One water inlet has to feed six soft fingers at up to 41 kPa, and this part shares the water out and joins the gripper's palm to its handle. From the centre of its underside: two palm rails, 6 mm wide and 90 long with their outer faces 35 apart, bear on it, and M2 screws, which reach 12 mm up, enter from below at x ±42, y ±15. The rails have four spare holes for M2 screws too, at x ±33, y ±15, to be matched here. On top sits a handle foot, 28 mm square, with M2.5 screws on a 20 mm square that reach 9 mm down. Eight bought Luer ports screw in: six underneath between the rails, one at each end for supply and bleed. Each has an M5 thread 4 mm long, a collar 10.5 across, and an O-ring in a 7.4 mm groove that needs a flat face. The operator must be able to see trapped air. Salt water; 20 a year.

Seeing the air calls for a clear part, and tapped ports with O-rings call for true, flat faces. I mill it from annealed cast acrylic and polish it. Laser cutting would leave stress round the ports.

The block is 90 x 35 mm, flush with the rails. A single 4.2 mm passage runs from end to end, so that water entering at one end pushes the air out at the other. The same size is the tap drill for M5. Its centre lies 5.5 mm up: a 7.4 mm groove round it then spans 1.8 to 9.2 mm, inside a thickness of 10.

The six outlets stand 12 mm apart, which leaves 1.5 mm between collars. They are drilled 7.5 deep, into the passage, which has 2.4 mm of roof above it. All the screw holes go right through, so the taps have free run-out, and they stay clear of the passage.

The model, in OpenSCAD:

```openscad
// Manifold.

$fn = 96;
eps = 0.01;

MANIFOLD_L = 90;
MANIFOLD_W = 35;
MANIFOLD_H = 10;
MANIFOLD_R = 2;
RAIL_SCREW_X = 42;
RAIL_SCREW_Y = 15;
SPARE_HOLE_X = 33;
PASSAGE_D = 4.2;  // the tap drill of the M5 ports
PASSAGE_H = 5.5;
OUTLETS = 6;
OUTLET_PITCH = 12;
PORT_THREAD = 6.2;
OUTLET_DEPTH = 7.5;
FOOT_PITCH = 20;
PORT_D = 5;
M2 = 2;
M2_5 = 2.5;

module corners(x, y) {
    for (i = [-1, 1], j = [-1, 1])
        translate([i * x, j * y]) children();
}

module plate() {
    linear_extrude(MANIFOLD_H)
        difference() {
            offset(r = MANIFOLD_R)
                square([MANIFOLD_L - 2 * MANIFOLD_R, MANIFOLD_W - 2 * MANIFOLD_R], center = true);
            for (x = [RAIL_SCREW_X, SPARE_HOLE_X])
                corners(x, RAIL_SCREW_Y) circle(d = M2);
            corners(FOOT_PITCH / 2, FOOT_PITCH / 2) circle(d = M2_5);
        }
}

module outlet() {
    translate([0, 0, -eps]) {
        cylinder(d = PASSAGE_D, h = OUTLET_DEPTH + eps);
        cylinder(d = PORT_D, h = PORT_THREAD + eps);
    }
}

difference() {
    plate();
    translate([0, 0, PASSAGE_H])
        rotate([0, 90, 0])
            cylinder(d = PASSAGE_D, h = MANIFOLD_L + 2 * eps, center = true);
    for (s = [-1, 1])
        translate([s * MANIFOLD_L / 2, 0, PASSAGE_H])
            rotate([0, 90, 0])
                cylinder(d = PORT_D, h = 2 * PORT_THREAD, center = true);
    for (i = [0 : OUTLETS - 1])
        translate([(i - (OUTLETS - 1) / 2) * OUTLET_PITCH, 0, 0])
            outlet();
}
```
